At each end of a linear axis a buffer stops the carriage. This plate carries the buffer across an open chamber in the end housing.

- Seat: a recess 127 wide, 41 high and 9 deep, with corners of radius 6.5. The chamber, 87 wide, runs through the middle of the recess over its full height.
- Fixing points, from the recess's centre: two M6 threads, 53 to either side and 10 below.
- Buffer: 30 across, with an M8 stud 8 long, 4 above the centre.
- Load: 5,250 N on the buffer, when the carriage is driven into it at a crawl.
- Nothing may stand out in front of the recess except the buffer, nor behind its floor, where a pulley can come as close as 2 mm.
- Indoor use, -10 to 60 °C; 600 a year.

The plate is a beam over an 87 mm gap, loaded near its middle. At 8 thick and 40 high it has 32 mm of width left beside the stud's hole. The stress there is 5,250 x 87 / 4 / (32 x 8² / 6) = 335 MPa. Mild steel would bend, so I use 42CrMo4, tempered and zinc-plated.

The outline, 126 x 40, is cut by laser and leaves 0.5 all round in the recess. Its corners have a radius of 7, so they clear the recess's 6.5. The holes are small for the thickness, and are drilled in a jig.

The M8 thread goes right through, which gives the stud 8 mm of hold without standing out behind. The two M6 holes are countersunk slightly oversize, so the heads lie 0.3 below the face. With the plate 8 thick in a recess of 9, everything but the buffer stays inside.

CAD program (CadQuery, mm):

```python
"""Buffer plate."""

import cadquery as cq

CLEAR = {4: 4.5, 6: 6.6, 8: 9, 10: 11, 12: 13.5}
SUNK = {4: 9.2, 6: 13.6}  # countersinks for ISO 10642
buffer_z = 123
buffer_plate_l, buffer_plate_w, buffer_plate_t, buffer_plate_r, buffer_plate_z = 126, 40, 8, 7, 119
buffer_screw_y, buffer_screw_z, buffer_sunk = 53, 109, 0.3
BOTH = (-1, 1)
buffer_screws = [(s * buffer_screw_y, buffer_screw_z) for s in BOTH]

screws = [(y, z - buffer_plate_z) for y, z in buffer_screws]

plate = (
    cq.Workplane("XY")
    .rect(buffer_plate_l, buffer_plate_w)
    .extrude(-buffer_plate_t)
    .edges("|Z")
    .fillet(buffer_plate_r)
    .faces(">Z")
    .workplane(origin=(0, 0, 0))
    .pushPoints(screws)
    .cskHole(CLEAR[6], SUNK[6] + 2 * buffer_sunk, 90)
    .faces(">Z")
    .workplane(origin=(0, 0, 0))
    .pushPoints([(0, buffer_z - buffer_plate_z)])
    .hole(8)
)

result = plate
```
